The roof of our outdoor robot has a message display on its front, and the area round it should look like one dark glass panel. Please design that panel, 150 a year.

The datum is the display's centre. The display is 225 wide and 76 high and stands 3 mm proud of a flat steel plate; your front face should be flush with it. The roof's shell frames the panel from above. The edge of its opening runs level at 62 up, between 102 left and right, then slopes down on each side to 259 out and 48 down. Below that the plate is open. The opening's two upper corners are rounded to 8 mm, and the shell floats on its screws, so it can shift 1.75 mm any way. The sun can heat everything by 40 K, and the panel must neither buckle nor rattle.

Heat and the shell's play decide the gaps. Acrylic grows about 58 millionths per kelvin more than steel, so over 40 K each end of a panel 503 wide moves 0.6 mm.

I cut it from 2 mm dark acrylic sheet by laser, which leaves clean edges and needs no tool. It is a trapezium, 202 wide at the top, 503 at the bottom and 105.5 high. About 2.6 mm stays free along the sloping sides, 2.5 mm at the top and 2.3 mm at the opening's rounded corners, against 2.0 mm of shift and growth together. With only 1 mm at the top and about 1.2 mm along the sloping sides, the panel would have room for its growth, but not for the roof's shell, which can shift 1.75 mm and would meet the panel's upper corners 0.9 mm too soon.

The window for the display is 226 × 77 with 3 mm corners. That leaves 0.5 mm all round, against 0.3 mm of growth there. The narrowest strip, under the display, is 7.5 mm high, wide enough for a 6 mm foam tape. With 2 mm of sheet, 1 mm remains for that tape, which brings the face flush and gives way as the panel moves.

The part in CadQuery (millimetres):

```python
"""Display window. x is across, y up, z forward; the origin is 1179 below the display's centre, on the panel's back face."""

import cadquery as cq

ROOF_EDGE = [(102, 1241, 8), (259, 1131), (417, 1129, 8), (543, 1044), (603, 1076)]
DISPLAY = (225, 76)
DISPLAY_Z = 1179


def pane_corners():
    (x0, z1, _), (x1, z0) = ROOF_EDGE[:2]
    half = [(x1 - 7.5, z0 + 2), (x0 - 1, z1 - 2.5)]  # at least 2.5 from the shell's straight edges, which can shift 1.75
    return [(-x, y) for x, y in reversed(half)] + half


window = (
    cq.Workplane("XY")
    .center(0, DISPLAY_Z)
    .rect(DISPLAY[0] + 1, DISPLAY[1] + 1)
    .extrude(2)
    .edges("|Z")
    .fillet(3)
)

pane = cq.Workplane("XY").polyline(pane_corners()).close().extrude(2).cut(window)

result = pane
```
